A battery hangs from a square tube, which itself hangs at both ends from round rails. We need the fitting for those ends.

1. Datum: the round rail's axis, at the middle of the fitting. The rail is a 6 mm carbon tube along X and passes through.
2. The square tube is 8 x 8 mm with a 1 mm wall. It runs along Y with its axis 10 mm below the datum, and its end lies at Y = -7.5 mm. The battery is toward +Y.
3. Worst load: 17 N downward, with the craft climbing and the battery slid toward this end.
4. The square tube must not work its way out past the fitting, and must not rattle.
5. The fitter must be able to see that the tube is far enough in.
6. It can be moved along the rail with a hand tool.
7. Four needed per year.

Two tubes cross here, one above the other, so the fitting is a slit clamp for the round rail with a square socket beneath it. Between the two bores 2.8 mm of plastic is left.

The socket is 8.2 mm square, a push fit as printed. A slit under it and one screw through a lug below draw it tight, which stops the rattle. At the outer end a 1.5 mm lip catches the tube's wall. A 2.5 mm sight hole, 18 mm inward of the rail, shows that the tube reaches past the pinch screw.

The rail clamp is 38 mm wide, with its two screws 27 mm apart so that they pass on either side of the 16 mm socket.

The part is ABS, printed on its front face. Slit and socket then stand upright and need no support, and only the round bore is reamed.

The model, in CadQuery:

```python
"""Battery tee. Pinches an upper rail, and the square battery rail under it; a lip at the front stops that rail's end."""

import math
import cadquery as cq

RAIL_D = 6
SLIT, LEAD_IN = 0.8, 0.5
ROOF = 52  # degrees from upright of a lying bore's pointed roof
CLEAR_D = 3.4
PILOT_D = 2.5
PINCH_OFF = 5.5  # from a tube's axis to its pinch screws
CLAMP_FRONT, CLAMP_BACK = 10, 8
TEE_W, TEE_Z, TEE_PITCH = 38, (-8, 7), 27
TEE_LIP = 1.5  # stops the battery rail's end
SOCKET_W, SOCKET_END, SOCKET_Z, SIGHT_D, SIGHT_Y = 16, 26, (-18, -1), 2.5, 18
SOCKET_LUG, SOCKET_SCREW = (12, 4), 20  # under the socket, for its pinch screw
SLOT_PLAY = 0.2
HANGER_W = 8
HANGER_DROP = 10


def block(x, y, z):
    """A box between the limits x, y and z."""
    return cq.Workplane("XY", origin=(x[0], y[0], z[0])).box(
        x[1] - x[0], y[1] - y[0], z[1] - z[0], centered=False
    )


def bore_roof(length):
    """The point of a teardrop, on the side of a tube's seat that is printed last."""
    radius, slope = RAIL_D / 2, math.radians(ROOF)
    x, y = radius * math.sin(slope), radius * math.cos(slope)
    return (
        cq.Workplane("YZ")
        .polyline([(x, -y), (radius / math.sin(slope), 0), (x, y)])
        .close()
        .extrude(length / 2, both=True)
    )


def pinch_hole(body, plane, points, jaw, depth):
    """Clearance through the jaw, and a pilot for the thread-forming screw beyond it."""
    return body.copyWorkplane(plane).pushPoints(points).cboreHole(PILOT_D, CLEAR_D, jaw, depth)


def rail_grip(body, width, top, pitch, depth):
    """Bore along X, slit to the front, and pinch holes from the face at z = top."""
    body = body.cut(cq.Workplane("YZ").circle(RAIL_D / 2).extrude(width / 2, both=True))
    body = body.faces("<X or >X").edges("%CIRCLE").chamfer(LEAD_IN)
    body = body.cut(bore_roof(width))
    body = body.cut(block(both(width), (-CLAMP_FRONT, 0), both(SLIT)))
    screws = [(x, -PINCH_OFF) for x in both(pitch)]
    return pinch_hole(body, cq.Workplane("XY", origin=(0, 0, top)), screws, top, depth)


def both(size):
    return -size / 2, size / 2


floor, (lug_l, lug_h), under = -HANGER_DROP - HANGER_W / 2, SOCKET_LUG, SOCKET_Z[0]

tee = block(both(TEE_W), (-CLAMP_FRONT, CLAMP_BACK), TEE_Z)
tee = tee.union(block(both(SOCKET_W), (-CLAMP_FRONT, SOCKET_END), SOCKET_Z))
tee = tee.edges("|Y and >Z").fillet(1.5)

lug = (
    cq.Workplane("YZ")
    .polyline([
        (SOCKET_END, under),
        (SOCKET_END - lug_l - lug_h, under),
        (SOCKET_END - lug_l, under - lug_h),
        (SOCKET_END, under - lug_h),
    ])
    .close()
    .extrude(SOCKET_W / 2, both=True)
)
tee = tee.union(lug)

tee = tee.cut(
    block(both(HANGER_W + SLOT_PLAY), (TEE_LIP - CLAMP_FRONT, SOCKET_END), (floor, floor + HANGER_W + SLOT_PLAY))
)  # a push fit as printed
tee = tee.cut(block(both(HANGER_W - 2), (-CLAMP_FRONT, 0), (floor + 1, floor + HANGER_W - 1)))
tee = tee.newObject(tee.faces(">Y").val().innerWires()[0].Edges()).chamfer(LEAD_IN)
tee = tee.cut(block(both(SLIT), (-CLAMP_FRONT, SOCKET_END), (under - lug_h, floor + 1)))

tee = pinch_hole(
    tee, cq.Workplane("YZ", origin=(SOCKET_W / 2, 0, 0)), [(SOCKET_SCREW, under)], SOCKET_W / 2, SOCKET_W
)
tee = rail_grip(tee, TEE_W, TEE_Z[1], TEE_PITCH, TEE_Z[1] - TEE_Z[0])
tee = (
    tee.copyWorkplane(cq.Workplane("XY", origin=(0, 0, SOCKET_Z[1])))
    .pushPoints([(0, SIGHT_Y)])
    .hole(SIGHT_D, HANGER_DROP)
)

result = tee
```
